The underside of a pen plotter is open. We want a cover there that also carries a moving cable, 2,000 a year.

Datum: the point on the desk under the frame's middle; x right, y to the rear.

- The cable, 10 mm thick, lies on the cover as a U with legs at x -125 and x -35. Its bend rolls to and fro and reaches y -197 at the front.
- Above it are a circuit board (x -114 to -10, y 130 to 208) and the live tabs of a switch, x 19 to 33 at y 177. Fingers must be kept off both.
- Three spacers, 12 mm outside, end 8 mm above the desk at (-80, 95), (35, 95) and (-10, -95), for M4 screws from below.
- The frame's underside is 33 mm up at its rim and at two cross members, 20 mm wide, at y 95 and -95. Between them is only the bed, whose underside is 53 mm up.
- On the left a wheel runs by at x -140, and parts of the bridge pass over the cover's edge 16 mm above the desk. The cable's clip on the bridge runs inside that edge, as far right as x -119 and down to 14.6 mm.

Light, please: the machine gets carried.

The cover is a shallow folded tray, 1.5 mm 5052-H32, laser-cut, bent up on four sides and anodised. Steel would weigh nearly three times as much.

It measures 186 x 409 mm outside, from x -136 to 50 and y -200 to 209. That takes in the cable's bend, the board and the switch, and stays 4 mm clear of the wheel on the left. The floor bears on the spacers, so its underside is 6.5 mm off the desk.

The rear wall is 22 mm high and ends 4.5 mm below the frame. At that height the right one would do so only under the cross members; elsewhere it would leave 24.5 mm open below the bed, and a finger could reach over it to the switch's tabs, 17 mm further in. So it rises to 42 mm from y 50 to its rear end, which leaves 4.5 mm below the bed, and dips to 22 mm from y 81 to 109, where it passes under the cross member. Further forward it stays at 22 mm: from there a finger has 99 mm to go to the board, more than its length. If the wall rose only behind the cross member, that would be 74 mm. The left side cannot be so high, because the bridge passes over it at 16 mm; a 9 mm lip ends at 15.5 and still keeps the cable in. It leaves 17.5 mm open below the frame, through which a finger could reach the board's left edge, so a guard stands between cable and board: an angle of the same sheet, fixed to the floor with four 3.2 mm rivets after anodising, with its upright at x -117 to -115.5 and from y 50 to 204.5. The upright ends 48.5 mm above the desk, and 28.5 mm from y 81 to 109, where it passes under the cross member. Round its front end a finger has 99 mm to go from the lip to the board. The guard is 2 mm from the cable's clip and 1.5 mm from the board, so the tray is set by it before its screws are tightened. The front has the same lip.

The corners stay open, so each side folds without a weld. The three holes at the spacers are 5 mm for M4 screws, which takes up the tolerance of the folded sheet and the frame.

The part in CadQuery (millimetres), with the guard in place:

```python
"""Tray. The origin is the middle of its underside: x -43, y 4.5 and 6.5 mm up from the brief's datum."""

import math

import cadquery as cq

CLEAR = {3: 3.4, 4: 4.5, 5: 5.5}  # clearance holes
CROSS_Y = 95
TRAY_AT, TRAY_W, TRAY_L, TRAY_T, TRAY_LIP, TRAY_WALL = (-43, 4.5), 186, 409, 1.5, 9, 22
HANGERS = [(-80, CROSS_Y), (35, CROSS_Y), (-10, -CROSS_Y)]


def flange(width, high, t):
    """A square bend and its leg: it leaves a sheet that lies on z = 0 along x, and rises to high."""
    s = math.sqrt(0.5)
    return (
        cq.Workplane("XZ")
        .moveTo(0, 0)
        .threePointArc((2 * t * s, 2 * t * (1 - s)), (2 * t, 2 * t))
        .lineTo(2 * t, high)
        .lineTo(t, high)
        .lineTo(t, 2 * t)
        .threePointArc((t * s, t * (2 - s)), (0, t))
        .close()
        .extrude(width / 2, both=True)
    )


TRAY_FLAT = (TRAY_W - 4 * TRAY_T, TRAY_L - 4 * TRAY_T)  # between the bends
TRAY_HOLES = [(x - TRAY_AT[0], y - TRAY_AT[1]) for x, y in HANGERS]

# Against fingers: a guard between cable and board, and a high part of the right wall, equally long
GUARD_X, GUARD_L, GUARD_H, GUARD_FOOT = -117, 154.5, 42, 12
GUARD_AT = (GUARD_X + 2 * TRAY_T - TRAY_AT[0], (TRAY_FLAT[1] - 2 * TRAY_T - GUARD_L) / 2)  # where its bend begins; it ends level with the right wall
DIP_W = 28  # both pass under the rear cross member
RIVET_HOLE = 3.3
RIVETS = [(GUARD_AT[0] + GUARD_FOOT / 2, GUARD_AT[1] + k * 45) for k in (-1.5, -0.5, 0.5, 1.5)]

tray = (
    cq.Workplane("XY")
    .box(*TRAY_FLAT, TRAY_T, centered=(True, True, False))
    .edges("|Z")
    .fillet(1)
    .faces(">Z")
    .workplane(origin=(0, 0, 0))
    .pushPoints(TRAY_HOLES)
    .hole(CLEAR[4] + 0.5)
)

for angle, k, high in ((90, 1, TRAY_WALL), (270, 1, TRAY_LIP), (0, 0, TRAY_WALL), (180, 0, TRAY_LIP)):
    side = flange(TRAY_FLAT[1 - k] - 2 * TRAY_T, high, TRAY_T)
    tray = tray.union(side.translate((TRAY_FLAT[k] / 2, 0, 0)).rotate((0, 0, 0), (0, 0, 1), angle))

guard = (
    flange(GUARD_L, GUARD_H - TRAY_T, TRAY_T)
    .rotate((0, 0, 0), (0, 0, 1), 180)
    .union(cq.Workplane("XY").box(GUARD_FOOT, GUARD_L, TRAY_T, centered=(False, True, False)))
    .translate((*GUARD_AT, TRAY_T - 0.01))  # drawn 0.01 into the floor, to make one solid
)
high_wall = (
    cq.Workplane("XY")
    .box(TRAY_T, GUARD_L, GUARD_H - TRAY_WALL, centered=(True, True, False))
    .translate(((TRAY_W - TRAY_T) / 2, GUARD_AT[1], TRAY_WALL))
)
dip = (
    cq.Workplane("XY")
    .box(2 * TRAY_W, DIP_W, GUARD_H, centered=(True, True, False))
    .translate((0, CROSS_Y - TRAY_AT[1], TRAY_WALL))
)
rivet_holes = cq.Workplane("XY").pushPoints(RIVETS).circle(RIVET_HOLE / 2).extrude(3 * TRAY_T)
tray = tray.union(guard).union(high_wall).cut(dip).cut(rivet_holes)

result = tray
```
